The front of a delivery robot's base, 440 mm wide with 88 mm corner radii, needs a skin over its sensors. Heights are from the floor and x from the centre: the bumper ends at 54, the top cover begins at 195.4, and the side covers begin 91.3 mm behind the front face. M4 screws hold it 10 degrees round each corner from the side, at heights 101 and 185, on a frame 3 mm inside the outer face. A camera at height 146 looks out over x = ±34, behind a 90 x 36 mm oval window stuck on from outside; two small speakers sit at x = ±22, height 121; and a lamp 24 mm high at height 79 runs from x = 114 halfway round each corner. It meets shoes and wet cloths, and 300 are needed a year.

The skin bends in one direction only, round two vertical corners. So it can be cut flat from 3 mm ABS sheet with all its openings, then bent hot over a simple form and painted. No mould is needed.

It stands from 54.5 to 195 mm, which leaves 0.5 mm over the bumper and 0.4 mm under the top cover.

- The camera's opening is an 80 x 26 mm oval. The window overlaps it by 5 mm all round, enough to bond.
- Twenty-five 3 mm holes in three rows let the speakers' sound out and keep fingers away.
- The lamp openings run from the flat front into the corner.
- Four 4.5 mm holes take the M4 screws, square to the curved face.

The form must hold the corner radius well, since both the lamps and the screws sit in it.

The part in FreeCAD (millimetres):

```python
"""Front cover. The origin is on the floor under the base's centre; the front face is at y = -268."""

import math
import FreeCAD as App
import Part
from FreeCAD import Vector

BASE_W = 440
BASE_D = 536
BASE_R = 88
SKIRT_Z = 28
SKIRT_TOP = 195
COVER_T = 3
CORNER_X, CORNER_Y = BASE_W / 2 - BASE_R, BASE_D / 2 - BASE_R
SEAM_Y = 177
END_SCREW_ANGLE = 10
END_SCREW_ZS = (101, 185)
OVAL_Z, OVAL, GRILLE_Z = 146, (90, 36), 116
LAMP_X = 114
LAMP_ANGLE = 45
LAMP_Z = 79
LAMP_H = 24
BUMPER_H = 26
COVER_FOOT = SKIRT_Z + BUMPER_H + 0.5
SIDES = (1, -1)
FORWARD = Vector(0, -1, 0)


def polar(r, angle, x=0, y=0):
    return x + r * math.cos(math.radians(angle)), y + r * math.sin(math.radians(angle))


def oval(length, width, x, z):
    """A slot along x, in the plane y = 0."""
    r = width / 2
    a = length / 2 - r
    top = Part.LineSegment(Vector(x - a, 0, z + r), Vector(x + a, 0, z + r))
    right = Part.Arc(Vector(x + a, 0, z + r), Vector(x + a + r, 0, z), Vector(x + a, 0, z - r))
    bottom = Part.LineSegment(Vector(x + a, 0, z - r), Vector(x - a, 0, z - r))
    left = Part.Arc(Vector(x - a, 0, z - r), Vector(x - a - r, 0, z), Vector(x - a, 0, z + r))
    return Part.Face(Part.Wire([c.toShape() for c in (top, right, bottom, left)]))


def base_block(inset, z, height):
    """The base's rounded plan, drawn in by inset and raised from z."""
    w, d = BASE_W - 2 * inset, BASE_D - 2 * inset
    block = Part.makeBox(w, d, height, Vector(-w / 2, -d / 2, z))
    upright = [e for e in block.Edges if e.BoundBox.ZLength > height / 2]
    return block.makeFillet(BASE_R - inset, upright)


def end_screw(side, end, z, r=BASE_R):
    """Place and outward direction of a screw in the rounded corner of the base."""
    x, y = polar(1, END_SCREW_ANGLE)
    return Vector(side * (CORNER_X + r * x), end * (CORNER_Y + r * y), z), Vector(side * x, end * y, 0)


def end_cover():
    cover = base_block(0, COVER_FOOT, SKIRT_TOP - COVER_FOOT)
    cover = cover.cut(base_block(COVER_T, 0, SKIRT_TOP))
    front = Part.makeBox(2 * BASE_W, BASE_D, 2 * SKIRT_TOP, Vector(-BASE_W, -SEAM_Y - BASE_D, 0))
    cover = cover.common(front)
    screws = [Part.makeCylinder(4.5 / 2, 20, *end_screw(s, -1, z, BASE_R - 10))
              for s in SIDES for z in END_SCREW_ZS]
    return cover.cut(screws)


def lamp_plan(side, z):
    """The stretch of the corner that a lamp takes, seen from the corner's centre."""
    points = [(LAMP_X - CORNER_X, 0), (0, 0), polar(2 * BASE_R, LAMP_ANGLE - 90), (LAMP_X - CORNER_X, -2 * BASE_R)]
    corners = [Vector(side * (CORNER_X + x), -CORNER_Y + y, z) for x, y in points]
    return Part.Face(Part.makePolygon(corners + corners[:1]))


cover = end_cover()
lamps = [lamp_plan(s, LAMP_Z - LAMP_H / 2).extrude(Vector(0, 0, LAMP_H)) for s in SIDES]
cover = cover.cut(lamps)
cover = cover.cut(oval(OVAL[0] - 10, OVAL[1] - 10, 0, OVAL_Z).extrude(FORWARD * BASE_D))
grille = [Part.makeCylinder(3 / 2, BASE_D, Vector(6 * i + 3 * abs(j), 0, GRILLE_Z + 5.5 * j), FORWARD)
          for j in (-1, 0, 1) for i in range(-4, 5 - abs(j))]
cover = cover.cut(grille)

result = cover.removeSplitter()
Part.show(result)
```
